We want a tyre for a small indoor robot that follows lines on smooth printed boards. The axle runs 18 mm above the floor. Datum: the wheel's centre.

The hub is 15 mm wide and has six round lobes, radius 3 mm, centred 6.5 mm out, so it reaches 9.5 mm; the valleys between them are at 7.8 mm. On each lobe a rib 1.5 mm wide stands up to a radius of 10.7 mm over the middle 11.4 mm of the width.

The tyre carries about 1 N and mustn't creep on its hub when a pupil holds it against 0.25 N m. Pupils fit it by hand, without glue, and we replace it when it wears. The robot's gearbox comes within 12.5 mm on the inboard side, and its deck is 19.5 mm above the axle. Yearly need: 2,000.

At 1 N a wheel, grip has to come from a soft tread, so this is natural rubber, pressed in a mould. A solid ring would be heavy and hard to stretch over the hub by hand. I make it hollow: a 1.5 mm tread under the lugs and sidewalls of 2.3 mm, 36 mm across and 16 mm wide.

The opening copies the hub's six lobes, 0.3 mm smaller all round. The stretch holds it, and the lobes carry the torque, so no glue is needed. Inside, the sidewalls stand 11.4 mm apart, the length of the hub's ribs. They drop in on either side of the ribs, which stop the tyre from walking off sideways.

The tread has 22 slanted lugs a side, 1.6 mm high. The two rows are staggered by half a pitch and overlap across the middle, so one lug takes over from the next and the wheel rolls without a bump. The lugs' outer edges are rounded 0.5 mm. A shallow groove runs round each sidewall.

The model, in CadQuery:

```python
"""Tyre."""

import math
import cadquery as cq

TYRE_D = 36
TYRE_W = 16
LUGS, LUG_H, LUG_W, LUG_SKEW, LUG_LAP, LUG_EDGE_R, SHOULDER_R = 22, 1.6, 2.3, 3.5, 0.4, 0.5, 1.4
SIDE_SEAM_R, SIDE_SEAM_W = 14.3, 0.8
TREAD_T, SIDEWALL_T = 1.5, 2.3  # the tyre is hollow
LOBES, LOBE_R, LOBE_AT, VALLEY_R, VALLEY_FILLET = 6, 3, 6.5, 7.8, 1.5
TYRE_STRETCH = 0.3


def lobed_core(shrink=0.0):
    return (
        cq.Workplane("XY", origin=(0, 0, -TYRE_W))
        .circle(VALLEY_R - shrink)
        .extrude(2 * TYRE_W)
        .polarArray(LOBE_AT, 0, 360, LOBES)
        .circle(LOBE_R - shrink)
        .extrude(2 * TYRE_W)
        .edges("|Z")
        .filter(lambda e: abs(math.hypot(e.Center().x, e.Center().y) - VALLEY_R + shrink) < 0.01)
        .fillet(VALLEY_FILLET + shrink)
    )


def lug_ring(lug, start_angle):
    return (
        cq.Workplane("XY")
        .polarArray(0, start_angle, 360, LUGS)
        .eachpoint(lambda loc: lug.val().moved(loc))
    )


carcass_r, half = TYRE_D / 2 - LUG_H, TYRE_W / 2

envelope = (
    cq.Workplane("XY")
    .cylinder(TYRE_W, TYRE_D / 2)
    .edges("%CIRCLE")
    .fillet(LUG_EDGE_R)
    .rotate((0, 0, 0), (0, 0, 1), 180)
)

lug = (
    cq.Workplane("YZ")
    .workplane(offset=carcass_r - SHOULDER_R)
    .polyline([
        (-LUG_SKEW / 2 - LUG_W / 2, -LUG_LAP),
        (-LUG_SKEW / 2 + LUG_W / 2, -LUG_LAP),
        (LUG_SKEW / 2 + LUG_W / 2, half + 1),
        (LUG_SKEW / 2 - LUG_W / 2, half + 1),
    ])
    .close()
    .extrude(LUG_H + 2 * SHOULDER_R)
    .intersect(envelope)
)

side_seams = (
    cq.Workplane("XZ")
    .pushPoints([(SIDE_SEAM_R, -half), (SIDE_SEAM_R, half)])
    .circle(SIDE_SEAM_W / 2)
    .revolve(360, (0, 0), (0, 1))
)

tyre = (
    cq.Workplane("XY")
    .cylinder(TYRE_W, carcass_r)
    .edges("%CIRCLE")
    .fillet(SHOULDER_R - 0.2)
    .rotate((0, 0, 0), (0, 0, 1), 180 / LUGS / 2)
    .union(lug_ring(lug, 0))
    .union(lug_ring(lug.mirror("XY"), 180 / LUGS))
    .cut(side_seams)
    .cut(cq.Workplane("XY").cylinder(TYRE_W - 2 * SIDEWALL_T, carcass_r - TREAD_T))
    .cut(lobed_core(TYRE_STRETCH))
)

result = tyre
```
